- Closes the chain case on one side of a pipe crawler and carries the outer bearings of three wheel axles.
- Datum: middle axle at the body's joint face; x along, y across the face, z outward.
- Axles at x −127, 0 and 127. Each has a bearing 15 x 28 x 7 pressed on, from z −0.1 to 6.9, then a ground land to z 18 for a lip seal 15 x 26 x 7.
- Joint face 70 high, with an O-ring groove in the body whose centreline runs 25.6 outside the axle line.
- Body threads M3 at x 0, ±63, ±127 with y ±30.5, and at (±157.5, 0). Dowels of 3 mm at (95, 30.5) and (−95, −30.5), 3 proud.
- Wheels turn from z 6 outward; each has a 40 mm recess with its floor at z 18.
- Up to 700 N radially a bearing; 5 m of dirty water.
- 400 a year.

The wheels leave little depth, so the cover is a thin plate with three bosses. I mill it from 6061-T6 plate in two set-ups.

The plate is 4 mm thick and stays 2 mm clear of the wheels, which is why its twelve M3 screws are countersunk. Its inner face is flat, since the groove is in the body. Each boss is 36 mm across and 16 mm high, and clears the wheel's recess by 2 mm all round and at the floor.

From inside, each boss has a 28.01 mm seat, 7 mm deep, into which the bearing slides with the axle. A press fit here would push through the balls. From outside, a 26 mm bore takes the seal. Between them a 2 mm shoulder with a 23 mm hole stops the bearing's outer ring and leaves the axle 0.1 mm of end play.

At 700 N the seat bears 700 / (28 x 7) = 3.6 MPa. Two 3.03 mm holes slide over the dowels and keep the seats in line with those in the body.

The part in CadQuery (millimetres):

```python
"""Side cover."""

import cadquery as cq

CLEARANCE = {2: 2.4, 2.5: 2.9, 3: 3.4, 4: 4.5, 5: 5.5, 6: 6.6, 8: 9, 12: 13.5}
SUNK_HEAD = 2.24  # ISO 10642, times the thread
LEAD_IN = 0.4
RING_FIT = 0.01  # interference of a bearing on a ground journal, and play of a ring that slides into place
DOWEL_SLIP = 3.03
BEARINGS = {"6801": (12, 21, 5), "6902": (15, 28, 7), "6804": (20, 32, 7), "608": (8, 22, 7), "6004": (20, 42, 12), "MR128": (8, 12, 3.5), "F688": (8, 16, 5)}
CHAIN_PITCH = 6.35
AXLE_PITCH = 20 * CHAIN_PITCH
AXLES = (-AXLE_PITCH, 0, AXLE_PITCH)
BODY_R = 35
COVER_SCREW_R = 30.5
COVER_T, BOSS_D, BOSS_H, AXLE_SEAL_D = 4, 36, 16, 26
COVER_SEAT_D = BEARINGS["6902"][1] + RING_FIT
SIDES = (1, -1)

COVER_SCREWS = [(x, s * COVER_SCREW_R) for x in (-AXLE_PITCH, -63, 0, 63, AXLE_PITCH) for s in SIDES] + [(s * (AXLE_PITCH + COVER_SCREW_R), 0) for s in SIDES]
COVER_DOWELS = [(s * 95, s * COVER_SCREW_R) for s in SIDES]


def make_side_cover():
    seat_w = BEARINGS["6902"][2]
    centres = [(x, 0) for x in AXLES]
    cover = (
        cq.Workplane("XY")
        .slot2D(2 * (AXLE_PITCH + BODY_R), 2 * BODY_R)
        .extrude(COVER_T)
        .pushPoints(centres)
        .circle(BOSS_D / 2)
        .extrude(BOSS_H)
    )

    # bearing seats, from beneath
    cover = cover.pushPoints(centres).circle(COVER_SEAT_D / 2).cutBlind(seat_w)
    cover = cover.faces("<Z").edges(cq.selectors.RadiusNthSelector(0)).chamfer(LEAD_IN)

    # lip seal 15 x 26 x 7
    boss_top = cq.Workplane("XY", origin=(0, 0, BOSS_H))
    cover = cover.copyWorkplane(boss_top).pushPoints(centres).hole(AXLE_SEAL_D, 7)
    cover = cover.faces(">Z").edges(cq.selectors.RadiusNthSelector(0)).chamfer(LEAD_IN)
    cover = cover.copyWorkplane(boss_top).pushPoints(centres).hole(23)

    # countersunk screws and dowels
    plate_top = cq.Workplane("XY", origin=(0, 0, COVER_T))
    cover = (
        cover.copyWorkplane(plate_top)
        .pushPoints(COVER_SCREWS)
        .cskHole(CLEARANCE[3], SUNK_HEAD * 3, 90)
    )
    return cover.copyWorkplane(plate_top).pushPoints(COVER_DOWELS).hole(DOWEL_SLIP)


result = make_side_cover()
```
